We need the cross member that carries the base plate of a floor-standing filling machine. Two go in each machine, so 400 a year.

It joins 40 mm square steel tubes whose facing sides are 570 mm apart, and its top is flush with theirs. The 12 mm aluminium base plate lies on top. The plate has two M8 threads over the member's centre line, 200 mm either side of the middle. Its upper face is covered later, so the joint must be made from below, inside the cabinet.

Allow 200 N downward at mid-span, from the plate and a loaded tray at its worst place. The member becomes part of the welded frame. Oil may drip on it, and the machine is moved often.

The member has to span 570 mm, join steel tubes by welding and let two M8 screws in from below. I use the same 40 × 40 × 2 mm S235 tube, sawn square to 570 mm, so the top faces line up without packing.

At 200 N in the middle, the moment is 200 × 570 / 4 = 28.5 N m. The section modulus is about 3,500 mm³, so the stress is 8 MPa and the sag about 0.05 mm.

Each screw has a 9 mm hole in the top wall and a 13.5 mm hole straight below it. The larger hole lets the 13 mm head and its key pass, and the head then clamps only the top wall. Clamping through both walls would squeeze the tube.

The holes are drilled through a jig after welding, because weld shrinkage would shift them against the plate's threads. The rail is powder coated with the frame.

The model, in FreeCAD:

```python
"""Top rail."""

import FreeCAD as App
import Part
from FreeCAD import Vector

UP = Vector(0, 0, 1)
DOWN = Vector(0, 0, -1)
SIDES = (-1, 1)
CLEARANCE = {3: 3.4, 4: 4.5, 5: 5.5, 6: 6.6, 8: 9, 10: 11, 12: 13.5}
WIDTH = 650
TUBE, TUBE_WALL, TUBE_R = 40, 2, 4
OPENING = WIDTH - 2 * TUBE
BASE_BOLT_X = 200


def level(pairs, z):
    """Points of a hole pattern on a level face."""
    return [Vector(x, y, z) for x, y in pairs]


def drill(shape, points, way, d, depth):
    return shape.cut([Part.makeCylinder(d / 2, depth, point, way * -1) for point in points])


def clear(shape, points, way, m, depth):
    return drill(shape, points, way, CLEARANCE[m], depth)


def rounded_bar(length, w, h, r):
    bar = Part.makeBox(length, w, h, Vector(-length / 2, -w / 2, -h / 2))
    return bar.makeFillet(r, [e for e in bar.Edges if e.BoundBox.XLength > length / 2])


def frame_rail(length):
    outer = rounded_bar(length, TUBE, TUBE, TUBE_R)
    inner = rounded_bar(length, TUBE - 2 * TUBE_WALL, TUBE - 2 * TUBE_WALL, TUBE_R - TUBE_WALL)
    return outer.cut(inner)


rail = frame_rail(OPENING)
bolts = [(s * BASE_BOLT_X, 0) for s in SIDES]
rail = clear(rail, level(bolts, TUBE / 2), UP, 8, TUBE_WALL)
rail = drill(rail, level(bolts, -TUBE / 2), DOWN, 13.5, TUBE_WALL)  # lets the screw's head in

result = rail
Part.show(result)
```
